- Shields the dry brake of a lever hoist from dust and knocks, and carries the ring on which the lever turns.
- Datum: main axis and outer face of the side plate, an octagon 127 x 174 mm (x, y).
- M8 studs at (±53, ±50), with 13 mm nuts.
- Inside: a ratchet disc of 84 mm diameter, up to 17 mm high; pawl posts at (0, ±58), 20 mm high. The pawls reach 12 mm round their posts and swing out to 29 mm from the y axis.
- An 18 mm pin at (24, 68.5) ends just under the plate's face and must not come out.
- The lever's ring has a 68 mm stem and is fixed in this part. It takes 1.6 kN sideways.
- The lever sweeps past 31.5 mm above the plate.
- Needed: 6,000 a year.

A shell with a flat rim and a flat top suits a pressing: 2 mm DC01, drawn once, trimmed, pierced and powder coated.

The plan follows what is inside. A circle of 52 mm radius houses the ratchet disc, and a 70 x 152 mm lobe crosses it for the two pawls. Blends of 20 mm join them, so the sheet flows without sharp inner corners. The walls lean 8 degrees and open toward the mouth; the crown has an 8 mm radius, the foot 4 mm.

The top stands 31 mm above the plate, which leaves the lever 0.5 mm. Its flat middle has a 68.3 mm hole for the ring. There 1.6 kN gives only 1,600 / (68 x 2) = 12 MPa on the edge.

The rim takes the plate's own outline and sits under the stud nuts, through 8.3 mm holes. One corner of the lobe ends over the 18 mm pin, so the foot of the wall keeps it in.

The model, in FreeCAD:

```python
"""Brake cover."""

import math
import FreeCAD as App
import Part
from FreeCAD import Vector

GAP, PLATE_T, COVER_T = 42, 6, 2
OUTSIDE = GAP / 2 + PLATE_T
PLATE = [(63.5, -55), (63.5, 55), (31.5, 87), (-31.5, 87), (-63.5, 55), (-63.5, -55), (-31.5, -87), (31.5, -87)]
PLATE_R = 8
STAYS = [(53, 50), (-53, 50), (-53, -50), (53, -50)]
STAY_HOLE = 8.3
BRAKE_TOP, BRAKE_R, BRAKE_LOBES, BRAKE_TAPER = 58, 52, (70, 152, 17), 8
NOTCH_R = 20  # between the round and the lobes
CROWN_R = 8
FOOT_R = 4
COLLAR_HOLE = 68.3


def holes(places, d):
    return [Part.makeCylinder(d / 2, 400, Vector(x, y, -200)) for x, y in places]


def line(x1, y1, x2, y2, z):
    return Part.LineSegment(Vector(x1, y1, z), Vector(x2, y2, z)).toShape()


def arc(x, y, r, start, end, z):
    """An arc about (x, y) from one angle to another, in degrees."""
    angles = [math.radians(a) for a in (start, (start + end) / 2, end)]
    return Part.Arc(*[Vector(x + r * math.cos(a), y + r * math.sin(a), z) for a in angles]).toShape()


def brake_plan(inset, z):
    """The round with its two lobes, drawn in by inset."""
    width, length, corner = BRAKE_LOBES
    x, y = width / 2 - inset, length / 2 - inset
    r = corner - inset
    cx, cy = width / 2 - corner, length / 2 - corner
    round_r = BRAKE_R - inset
    notch_r = NOTCH_R + inset

    # centre of the notch arc, and where it meets the round
    notch_x = width / 2 + NOTCH_R
    notch_y = math.sqrt((BRAKE_R + NOTCH_R) ** 2 - notch_x**2)
    meet = math.degrees(math.atan2(notch_y, notch_x))

    return Part.Wire([
        line(x, notch_y, x, cy, z),
        arc(cx, cy, r, 0, 90, z),
        line(cx, y, -cx, y, z),
        arc(-cx, cy, r, 90, 180, z),
        line(-x, cy, -x, notch_y, z),
        arc(-notch_x, notch_y, notch_r, 0, -meet, z),
        arc(0, 0, round_r, 180 - meet, 180 + meet, z),
        arc(-notch_x, -notch_y, notch_r, meet, 0, z),
        line(-x, -notch_y, -x, -cy, z),
        arc(-cx, -cy, r, 180, 270, z),
        line(-cx, -y, cx, -y, z),
        arc(cx, -cy, r, 270, 360, z),
        line(x, -cy, x, -notch_y, z),
        arc(notch_x, -notch_y, notch_r, 180, 180 - meet, z),
        arc(0, 0, round_r, -meet, meet, z),
        arc(notch_x, notch_y, notch_r, 180 + meet, 180, z),
    ])


def brake_cover_form(inner):
    """The outer or inner surface of a drawn cover, as a solid on a slab."""
    less = COVER_T * inner
    inset = less * math.tan(math.radians(45 - BRAKE_TAPER / 2))
    height = BRAKE_TOP - OUTSIDE - COVER_T
    top_inset = inset + height * math.tan(math.radians(BRAKE_TAPER))
    crown = Part.makeLoft([brake_plan(inset, 0), brake_plan(top_inset, height)], True, True)
    form = Part.makeBox(300, 300, 20, Vector(-150, -150, -20)).fuse(crown)

    top = [e for e in form.Edges if e.CenterOfMass.z > height - 0.01]
    form = form.makeFillet(CROWN_R - less, top)

    foot = []
    for e in form.Edges:
        c = e.CenterOfMass
        if abs(c.x) < 100 and abs(c.y) < 100 and abs(c.z) < 0.5:
            foot.append(e)
    form = form.makeFillet(FOOT_R + less, foot)
    return form.translated(Vector(0, 0, COVER_T - less))


outline = Part.makePolygon([Vector(x, y, -1) for x, y in PLATE + PLATE[:1]])
plate = Part.Face(outline).extrude(Vector(0, 0, 100))
corners = [e for e in plate.Edges if abs(e.Vertexes[0].Z - e.Vertexes[-1].Z) > 1]
plate = plate.makeFillet(PLATE_R, corners)

shell = (
    brake_cover_form(False)
    .cut(brake_cover_form(True))
    .common(plate)
    .cut(holes(STAYS, STAY_HOLE))
)

result = shell.cut(holes([(0, 0)], COLLAR_HOLE))
Part.show(result)
```
